This piece steadies the top of a tow tractor's hitch pin, holds down its spring and ends its lift. 300 a year.

Take the pin's axis and the floor as datums. The pin is 20 mm in diameter where it passes the guide, and 25 mm below. Its shoulder is at 343 mm when down and must stop at 425 mm. A 36 mm coil spring around the pin pushes up against the same 425 mm face.

The wall that carries the guide is 68 mm in front of the axis. It offers two M8 threads, 38 mm to either side, at 385 mm.

A hand lever sweeps above, so stay within 60 mm to either side of the axis and below 440 mm. Do not reach more than 33 mm behind the axis. Someone hauling on the lever lifts with 620 N, spring force included. Indoors.

A level face at 425 mm and an upright wall 68 mm away call for an angle. One fold in 6 mm S235 makes it, after laser cutting.

The level leg has a 21 mm hole. The pin's 20 mm stem slides through it and the 25 mm shoulder cannot, so the guide is also the stop. The 36 mm spring bears on the steel around the hole.

The worst load is 620 N upward, 62 mm from the upright leg: 38 N·m. Over a width of 110 mm, 6 mm plate has a section modulus of 660 mm³, so it sees 58 MPa. The width also takes both M8 screws, in 9 mm holes, and stays inside the lever's limit.

The upright leg hangs down from the fold to 367 mm, below the screws. The level leg ends 28 mm behind the axis, past the spring but short of the limit. The inside bend radius is 8 mm.

The model, in build123d:

```python
"""Pin guide."""

from functools import cache
from build123d import *

SIDES = (-1, 1)
CLEARANCE = {3: 3.4, 4: 4.5, 5: 5.5, 6: 6.6, 8: 9, 10: 11, 12: 13.5, 16: 17.5}
LENGTH = 1524
NOSE_Y = -433
TAIL_Y = NOSE_Y + LENGTH
REAR_PLATE_Y = 985
JAW_R = 33
HITCH_Y = TAIL_Y - JAW_R
GUIDE_Z = 425
GUIDE_T = 6
GUIDE_HALF = 55
GUIDE_HOLES = [(s * 38, 385) for s in SIDES]
BACK_T = 5


def across(y):
    """Places a plate drawn in x and z; its thickness runs from y toward the nose."""
    return Location(Plane.XZ.offset(-y))


def on(place, points, z=0, flip=False):
    """Places at the points of a face, z above it; flipped for screws that come from below."""
    return [place * Pos(x, y, z) * Rot(180 * flip, 0, 0) for x, y in points]


def holes(places, d, depth=None):
    with Locations(*places):
        Hole(d / 2, depth)


def bent(points, thickness, radius):
    """Draws the section of a bent sheet along its mid-line, with that inside radius."""
    with BuildLine(mode=Mode.PRIVATE) as mid:
        FilletPolyline(*points, radius=radius + thickness / 2)
    trace(mid.edges(), thickness)


@cache
def make_pin_guide():
    web = REAR_PLATE_Y + BACK_T + GUIDE_T / 2 - HITCH_Y
    with BuildPart() as guide:
        with BuildSketch(Plane.YZ):
            bent([(web, GUIDE_Z - 58), (web, GUIDE_Z + GUIDE_T / 2), (28, GUIDE_Z + GUIDE_T / 2)], GUIDE_T, 8)
        extrude(amount=GUIDE_HALF, both=True)
        holes([(0, 0, GUIDE_Z)], 21, 10)
        holes(on(across(web), GUIDE_HOLES), CLEARANCE[8], 5)
    return guide.part


result = make_pin_guide()
```
